- Upright at a front corner of the welded cage that carries a machine's covers; one piece must serve left and right.
- Heights are from the floor.
- Three rails running rearward and three running across butt on two neighbouring faces of it. Both sets have their axes at 145, 659 and 864 mm. All are 30 mm square tubes with a 4 mm wall, welded on.
- The rails' outer faces form the planes on which the cover panels bear, in front and at the side. The post must lie flush in both.
- A sheet-metal sill lies flat across post and top rails at 879 mm. Nothing may hang below the lowest rails, at 130 mm.
- Load: cage, covers, electrics and utilities weigh about 240 kg (estimate). As the worst case, the two front posts carry them alone: 1180 N each.
- Dry, behind panels, in a clean room.
- 100 a year.

The load is small: 1180 N on about 395 mm² of tube is 3 MPa. Fit and welding therefore decide the section, not strength.

- **30 mm square tube, 4 mm wall:** the same as the rails. Its faces then lie flush with theirs in both panel planes, and equal walls melt evenly in the weld. The cage also needs only one stock size.
- **Length 749 mm:** from 130 to 879 mm, flush with the undersides of the lowest rails and the tops of the highest. The sill lies flat, and nothing stands out below.
- **No holes:** every neighbour is welded on or bears on a face. The post is symmetrical, so one piece fits both corners. The tube is open at both ends while it is welded, and needs no vent. A 3 mm cross hole 30 mm above its lower end would be level with the upper edge of the lowest rails, so one of its mouths would fall in a weld seam, whichever way the post is turned.

S235 welds without preheating and is cheap. The tube is only sawn to length, and is powder-coated with the finished cage, since it stays dry behind the panels.

The part in FreeCAD (millimetres):

```python
"""Front post."""

import FreeCAD as App
import Part
from FreeCAD import Vector

WAIST_Z = 876
EAVES_Z = 1751
SEAM = 6
UPPER = (WAIST_Z + SEAM / 2, EAVES_Z - SEAM / 2)
TUBE, TUBE_WALL, TUBE_R = 30, 4, 5
CAGE_FOOT_Z = 130


def prism(size, r, ends):
    """Extrudes a rounded square along z."""
    box = Part.makeBox(size, size, ends[1] - ends[0], Vector(-size / 2, -size / 2, ends[0]))
    corners = [e for e in box.Edges if abs(e.Vertexes[0].Z - e.Vertexes[1].Z) > 1]
    return box.makeFillet(r, corners)


def member(ends):
    """A square tube along z, open at both ends, so that it needs no vent for welding."""
    tube = prism(TUBE, TUBE_R, ends)
    bore = prism(TUBE - 2 * TUBE_WALL, TUBE_R - TUBE_WALL, ends)
    return tube.cut(bore)


result = member((CAGE_FOOT_Z, UPPER[0]))
Part.show(result)
```
